- Carries the weight of a hand from below, in a wrist exoskeleton, and lifts it when the air fails.
- Datum: x toward the hand, z up, in one upright plane; the wrist joint is at x −2, z 70.
- Root: clamped under a sliding rail whose face is at z 72.45, with M3 threads at x −77.5 and −92.5. The rail slides forward up to 36 mm.
- The front mouth of its housing is 17.8 wide; the rearmost part of the root runs in a slot 7.8 wide.
- Tip: bonded in a plastic hub, round a barrel of 8 mm in a pocket 7.5 deep. The hub turns about x 68.2, z 7 at 45° of flexion. With the hand level that point is at x 92, z 75.
- Lift: a little over 0.27 N m about the wrist at level, and nearly the same at 45°.
- It passes below the wrist and must not touch it.
- 20 a year.

The moment should hardly change while the tip rises 68 mm, which asks for a soft spring with much preload. A 0.5 mm strip, formed well past its working shape, lifts with 3.3 N at level and 4.7 N at 45°. That is 0.31 and 0.33 N m about the wrist.

At the first bend 4.7 N × 132 mm = 620 N mm acts on 17 × 0.5²/6 = 0.71 mm³, about 880 MPa. That calls for hard-rolled strip: 301 in extra-hard temper yields at 1350 MPa. The bending moment falls toward the tip, so the width tapers from 17 to 7 mm.

Under load at 45° the strip drops steeply from the root, turns level at a knee of 23 mm radius and runs on below the wrist. The tight bends are formed to an inner radius of 3.7 mm at the root and 3.2 mm at the eye. The tip is curled 280° into an eye, which keys into the hub.

The program draws the strip free, as it is formed: it curls up, and its eye stands about 80 mm above the root. Formed to the shape in which it sits at 45° of flexion, it would lift with nothing there instead of 4.7 N, and would hold the hand down above it. So its first five bends are formed 9, 19, 46, 47 and 5° further up than they sit, each over the same length of strip: 63° down, then 13°, 123°, 28° and 13° up. Together that is 126° further up, and the knee is formed to a radius of 14 mm.

The blank is laser cut with its two screw holes, then braked, curled and rolled.

CAD program (build123d, mm):

```python
"""Spring."""

import functools
import math
from build123d import *

M3_CLEAR = 3.4
GUIDE_PITCH = 15.0
ROOT_HOLE_X = -77.5
ROOT_HOLES = 4
STRIP_T = 0.5
ROOT_W, TIP_W, TAPER_X = 17.0, 7.0, (-66.0, 60.0)  # the strip narrows as its moment falls
TANG_Z, TANG_END = 72.2, -96.0
TANG_W, TANG_TAPER_X = 7.0, (-83.5, -77.0)  # behind its first screw
TIGHT_R = 3.2
SPRING_CORNERS = [(-64, TANG_Z, TIGHT_R), (-59.3, 57.5, 150), (-52.3, 24.4, 23), (8, 23.5, 120), (45, 9.9, 180)]  # as it sits at 45 degrees of flexion
SPRING_FREE = [9, 19, 46, 47, 5, 0, 0]  # degrees that each bend is formed further up than it sits: 4.7 N at 45 degrees of flexion, 3.3 N with the hand level
EYE_R, EYE_NECK, EYE_NECK_L, EYE_CURL = 4.1, 48.0, 2.3, 280.0
PIVOT = (68.2, 7.0)
ROOT_XS = [ROOT_HOLE_X - k * GUIDE_PITCH for k in range(ROOT_HOLES)]
TANG_XS = ROOT_XS[:2]
STRIP_WIDTHS = [(TANG_END, TANG_W), (TANG_TAPER_X[0], TANG_W), (TANG_TAPER_X[1], ROOT_W), (TAPER_X[0], ROOT_W), (TAPER_X[1], TIP_W)]


def spring_bends():
    """From the tang on, as the strip sits under load: the straight before each bend, its angle (upward is positive), and its inner radius."""
    neck, r = math.radians(EYE_NECK), EYE_R + STRIP_T / 2
    eye = Vector(PIVOT) - Vector(math.sin(neck), math.cos(neck)) * r
    corners = [Vector(TANG_END, TANG_Z), *[Vector(c[:2]) for c in SPRING_CORNERS], eye - Vector(math.cos(neck), -math.sin(neck)) * EYE_NECK_L, eye]
    legs = [b - a for a, b in zip(corners, corners[1:])]
    turns = [math.atan2(b.Y, b.X) - math.atan2(a.Y, a.X) for a, b in zip(legs, legs[1:])]
    radii = [c[2] for c in SPRING_CORNERS] + [TIGHT_R]
    cuts = [0, *[(radius + STRIP_T / 2) * math.tan(abs(turn) / 2) for radius, turn in zip(radii, turns)], 0]
    straights = [leg.length - a - b for leg, a, b in zip(legs, cuts, cuts[1:])]
    return list(zip(straights, [*map(math.degrees, turns), EYE_CURL], [*radii, EYE_R]))


def spring_line(free=False):
    """The straights and bends in turn, as they sit under load or as they are formed. A bend takes the same length of strip in both."""
    at, heading, line = Vector(TANG_END, TANG_Z), Vector(1, 0), []
    with BuildLine():
        for (straight, angle, radius), more in zip(spring_bends(), SPRING_FREE):
            turn = angle + more * free
            leg = Line(at, at + heading * straight)
            bend = JernArc(leg @ 1, heading, (radius + STRIP_T / 2) * abs(angle / turn), turn)
            at, heading = bend @ 1, bend % 1
            line += [leg, bend]
    return [Plane.XZ * piece for piece in line]


def strip_width(x):
    for (a, first), (b, second) in zip(STRIP_WIDTHS, STRIP_WIDTHS[1:]):
        if x <= b:
            return first + (second - first) * (x - a) / (b - a)
    return TIP_W


def strip_plan(stations, side=0.0):
    """The corners of an outline that is as wide as the strip at these stations, and so much more on each side."""
    edge = [(x, strip_width(x) / 2 + side) for x in stations]
    return [*[(x, -y) for x, y in edge], *edge[::-1]]


def tapered(path, view, outline):
    """A piece of the strip along the path, which has this outline in the view."""
    with BuildPart() as leaf:
        with BuildSketch(Plane(path @ 0, x_dir=(0, 1, 0), z_dir=path % 0)):
            Rectangle(2 * ROOT_W, STRIP_T)
        sweep(path=path)
        with BuildSketch(view):
            Polygon(*outline, align=None)
        extrude(amount=2 * TANG_Z, both=True, mode=Mode.INTERSECT)
    return leaf.part


def formed(piece, sits):
    """A straight or a bend as it is formed, as wide at its ends as where it sits under load."""
    chord = piece @ 1 - piece @ 0
    first, last = [strip_width((sits @ end).X) / 2 for end in (0, 1)]
    edge = [(x, first + (last - first) * x / chord.length) for x in (-EYE_R, chord.length + EYE_R)]
    view = Plane(piece @ 0, x_dir=chord, z_dir=chord.cross(Vector(0, 1, 0)))
    return tapered(piece, view, [*[(x, -y) for x, y in edge], *edge[::-1]])


@functools.cache
def make_spring():
    """Drawn free, as it is formed. It works at 890 MPa at 45 degrees of flexion; 620 with the hand level."""
    tang, *line = spring_line(free=True)
    with BuildPart() as spring:
        add(tapered(tang, Plane.XY, strip_plan((TANG_END - 1, *TANG_TAPER_X, TAPER_X[0]))))
        add([formed(piece, sits) for piece, sits in zip(line, spring_line()[1:])])
        with Locations(*[(x, 0, TANG_Z + STRIP_T) for x in TANG_XS]):
            Hole(M3_CLEAR / 2, 2 * STRIP_T)
    return spring.part


result = make_spring()
```
